- Back of a welded tube frame that carries two wheels of a field vehicle. It joins that frame to the vehicle's flat body wall.
- Datum: the vertical centre line and the lower bolt row.
- Body: M10 bolts at 55 mm either side, at heights 0 and 155.
- Frame: four 30 mm square tubes meet its front squarely, centred 90 mm either side at heights -35 and 195. They are welded on.
- Three cables pass in a grommet for a 40 mm hole, centred at height 95.
- A sheet cover lies flat over the upper tubes and this part, so nothing may stand above height 210.
- Load: both wheels on a bump push up with 1.1 kN each, about 170 mm in front.
- Outdoors, mud and rain. Four a year.

The wheels' push makes 2 x 1.1 x 0.17 = about 0.37 kN m at the wall. Over bolt rows 155 mm apart that is 2.4 kN, or 1.2 kN a bolt.

Each lower bolt sits 20 mm above and 20 mm inside the corner of its tube, so the plate bends over about 28 mm: 1.2 kN x 28 mm on a strip about 40 mm wide. At 6 mm thick that is 140 MPa. At 4 mm it would be 315 MPa, above the yield of S235, so I take 6.

It is a flat laser-cut blank, 220 x 265 mm, with every hole cut in the same pass. It stands 5 mm proud of the tubes at both sides and below, which gives the fillet welds a ledge. At the top it ends flush, because the cover lies there. S235 welds to the tubes without fuss, and the plate is coated together with the frame.

The model, in CadQuery:

```python
"""Nose plate. x = 0 is the centre line; heights run along y, and the lower bolt row is at y = 315."""

import cadquery as cq

CLEAR = {3: 3.4, 4: 4.5, 5: 5.5, 6: 6.6, 8: 9, 10: 11}


def grid(xs, ys):
    return [(x, y) for x in xs for y in ys]


NOSE_POST_X, NOSE_BOLTS_Z = 55, (315, 470)
NOSE_HOLE, NOSE_HOLE_Z = 40, 410
NOSE_W = 210
NOSE_LOW = 265
NOSE_TOP = 525
NOSE_PLATE = 6
NOSE_BOLTS = grid((-NOSE_POST_X, NOSE_POST_X), NOSE_BOLTS_Z)

sheet = (
    cq.Workplane("XY", origin=(0, NOSE_LOW - 5, 0))
    .box(NOSE_W + 10, NOSE_TOP - NOSE_LOW + 5, NOSE_PLATE, centered=(True, False, False))
    .edges("|Z")
    .fillet(5)
    .faces(">Z")
    .workplane(origin=(0, 0, 0))
    .pushPoints(NOSE_BOLTS)
    .hole(CLEAR[10])
    .faces(">Z")
    .workplane(origin=(0, 0, 0))
    .pushPoints([(0, NOSE_HOLE_Z)])
    .hole(NOSE_HOLE)
)

result = sheet
```
